- Job: tie the front and rear post on one side of a machine frame. Two rails lie at floor level, two under the table.
- Posts: 40 mm square, 620 mm apart face to face, with 8 mm slots facing the rail. At the upper rails, a key hole through each post lies on the rail's axis.
- Plates: the floor plate or table lies on the rail's outer horizontal face, with M6 screws 110 mm either side of mid-length.
- Cross rail: 40 mm square, butts against the inner side of the lower rails, its axis 113 mm behind the front post's face. The M8 screw in its end must be tightened from the rail's outer side.
- Load: 540 N downward at mid-length, half the machine's weight.
- Indoors, dry. 80 a year, one part for all four places.

The posts fix the length at 620 mm. I take the same 40 mm slotted 6063 profile as the posts: its slots accept M6 nuts for either plate anywhere along the rail, so those joints need no drilling.

Held only at its ends, the rail sees 540 x 620 / 4 = 84 Nm. The section modulus is about 5500 mm³, so the stress is about 15 MPa.

The profile is sawn to length. Its 6.8 mm core is tapped M8, 18 mm deep, at both ends. At the upper rails a screw there hooks its head into the post's slot and is tightened through the post's key hole. The lower rails are held by the floor plate's screws.

One 7 mm hole crosses the rail 113 mm from its front end, to pass the key for the cross rail. It goes through both sides, so one part fits left and right. The upper rails carry the hole unused, which is simpler than stocking two kinds.

CAD program (build123d, mm):

```python
"""Side rail, drawn standing on its front end, z = 0; x runs across the machine."""

from build123d import *

UP = (0, 0, 1)
DOWN = (0, 0, -1)
RIGHT = (1, 0, 0)
PROFILE = 40
DEPTH = 700  # of the frame, over the outer faces of both posts
SLOT_W, SLOT_LIP, SLOT_CAVITY = 8.2, 4.3, 20
SLOT_DEPTH, CORE_D, KEY_HOLE = 12.3, 6.8, 7
RAIL_THREAD = 18
INNER_Y = DEPTH / 2 - PROFILE
KNEE_RAIL_Y = -197


def boss(spots, way, d, length, mode=Mode.ADD):
    with Locations(*(Plane(spot, z_dir=way) for spot in spots)):
        Cylinder(d / 2, length, align=(Align.CENTER, Align.CENTER, Align.MIN), mode=mode)


def drill(spots, way, d, depth):
    boss(spots, way, d, depth, Mode.SUBTRACT)


def slotted_profile(length):
    face, lip = PROFILE / 2, PROFILE / 2 - SLOT_LIP
    floor = face - SLOT_DEPTH
    half = [(SLOT_W / 2 + 1, face), (SLOT_W / 2, face - 1), (SLOT_W / 2, lip), (SLOT_CAVITY / 2, lip), (SLOT_CAVITY / 2, SLOT_CAVITY / 2 + 2), (floor - 2, floor)]
    with BuildSketch() as section:
        RectangleRounded(PROFILE, PROFILE, 1.5)
        Circle(CORE_D / 2, mode=Mode.SUBTRACT)
        with PolarLocations(0, 4):
            Polygon(*[(-u, v) for u, v in half], *half[::-1], align=None, mode=Mode.SUBTRACT)
        with GridLocations(30, 30, 2, 2):
            Rectangle(5.6, 5.6, mode=Mode.SUBTRACT)
    extrude(section.sketch, length)


with BuildPart() as rail:
    slotted_profile(2 * INNER_Y)
    drill([(0, 0, 0)], UP, 8, RAIL_THREAD)
    drill([(0, 0, 2 * INNER_Y)], DOWN, 8, RAIL_THREAD)
    drill([(-PROFILE / 2, 0, KNEE_RAIL_Y + INNER_Y)], RIGHT, KEY_HOLE, PROFILE)

result = rail.part
```
